A hand-turned tower stands on this cover of a hexagonal instrument base. Datum: tower axis, x right, y rearward.

- Wall round the cover: 1.5 mm sheet, outside faces 203 mm out, side corners cut at x = ±225 mm. M3 nuts lie under the cover 191 mm out, at mid front and rear faces and ±70 mm on the others; the wall has a 21 mm notch beside each.
- Ring bearing, 170 mm outside, on top. Its six M5 screws, radius 78 mm from 0°, continue into posts below.
- A turning hub with cables passes through, 36.7 mm in radius. Felt pads rub on the top from 39.5 to 54.5 mm radius and press down with 156 N in all.
- Stop pin, M4, at (-96, 0), hit with 167 N.
- Cable drum below: three M3 standoffs, radius 79 mm, at 90°, 210° and 330°.
- M4 earth stud at (88, -38).
- Tilting load on the bearing: 10 N m.
- Dry indoor air; 200 a year.

The posts sit directly under the bearing screws, so tilt passes straight to them. The felt presses 31 mm inside them: 156 × 31 / 2π = 770 N mm, or 11 MPa in the 46 mm ring round the hole at 3 mm thickness. The plate is laser-cut 5052-H32, with countersinks and pressed-part holes drilled afterwards.

The centre hole is fixed from both sides. The hub sweeps 36.7 mm and the felt starts at 39.5 mm; a 78 mm hole, 39 mm in radius, clears the first and leaves the second fully supported.

Ten M3 screws enter from above in countersinks, so the rim stays flush. Their cones seat without play and take the side loads. Beside each one a 20.4 mm tongue lies in the wall's 21 mm notch, with 0.3 mm free on either side, and bears only if the screws give that far.

The stop pin has a 4.5 mm clearance hole and is screwed on from the other side. The drum's standoffs and the earth stud are pressed in, through holes of 4.2 and 4 mm, so each is fastened from below alone.

The model, in CadQuery:

```python
"""Base top."""

import math

import cadquery as cq

FACES = range(6)
CLEAR = {2.5: 2.9, 3: 3.4, 4: 4.5, 5: 5.5, 6: 6.3, 8: 8.3, 16: 16.3}  # clearance holes by thread; from M6 on, for panel fittings
SINK = 2.24  # ISO 10642 head, in diameters
CLINCH = {3: (4.2, 6.3, 1.5), 4: (5.4, 7.9, 2)}  # press nuts: hole, body, height
WALL_T = 1.5
RELIEF = 1.5
PLAY = 0.3  # round a plate inside its wall
BASE_A = 203
BASE_END = 225
TOP_T = 3
BASE_TAB_W = 18
BASE_TAB_SCREW = 12
BASE_TABS = [(60 * k, u, BASE_TAB_W) for k in FACES for u in ((0,) if k in (0, 3) else (-70, 70))]  # face angle, u, width
TOP_STUD = (88, -38)
OUTER_R = 78
STOP_R = 96
TOP_HOLE = 78
DRUM_EAR_R = 79
DRUM_EARS = (90, 210, 330)


def at(face, u, a):
    t = math.radians(60 * face)
    return (u * math.cos(t) + a * math.sin(t), u * math.sin(t) - a * math.cos(t))


def polar(r, angle):
    t = math.radians(angle)
    return (r * math.cos(t), r * math.sin(t))


def ring(r, angles=range(0, 360, 60)):
    return [polar(r, angle) for angle in angles]


def tab_screws(tabs, a):
    return [at(angle / 60, u, a) for angle, u, _ in tabs]


BASE_SCREWS = tab_screws(BASE_TABS, BASE_A - BASE_TAB_SCREW)


def plate(a, tabs, end, thickness):
    body = (
        cq.Workplane("XY")
        .polyline(ring((a - WALL_T - PLAY) / math.cos(math.radians(30))))
        .close()
        .extrude(thickness)
        .intersect(cq.Workplane("XY").rect(2 * (end - WALL_T - PLAY), 2 * a).extrude(thickness))
        .edges("|Z")
        .fillet(2)
    )
    for angle, u, width in tabs:
        tab = (
            cq.Workplane("XY")
            .rect(width + 2 * (RELIEF - PLAY), 2 * WALL_T)
            .extrude(thickness)
            .edges("|Z")
            .fillet(0.5)
            .translate((u, WALL_T - a, 0))
            .rotate((0, 0, 0), (0, 0, 1), angle)
        )
        body = body.union(tab)
    return body


top = plate(BASE_A, BASE_TABS, BASE_END, TOP_T).faces(">Z").workplane(origin=(0, 0, TOP_T))
for d, places in (
    (TOP_HOLE, [(0, 0)]),
    (CLEAR[5], ring(OUTER_R)),
    (CLEAR[4], [(-STOP_R, 0)]),
    (4, [TOP_STUD]),
    (CLINCH[3][0], ring(DRUM_EAR_R, DRUM_EARS)),
):
    top = top.pushPoints(places).hole(d)
top = top.pushPoints(BASE_SCREWS).cskHole(CLEAR[3], 3 * SINK, 90)

result = top
```
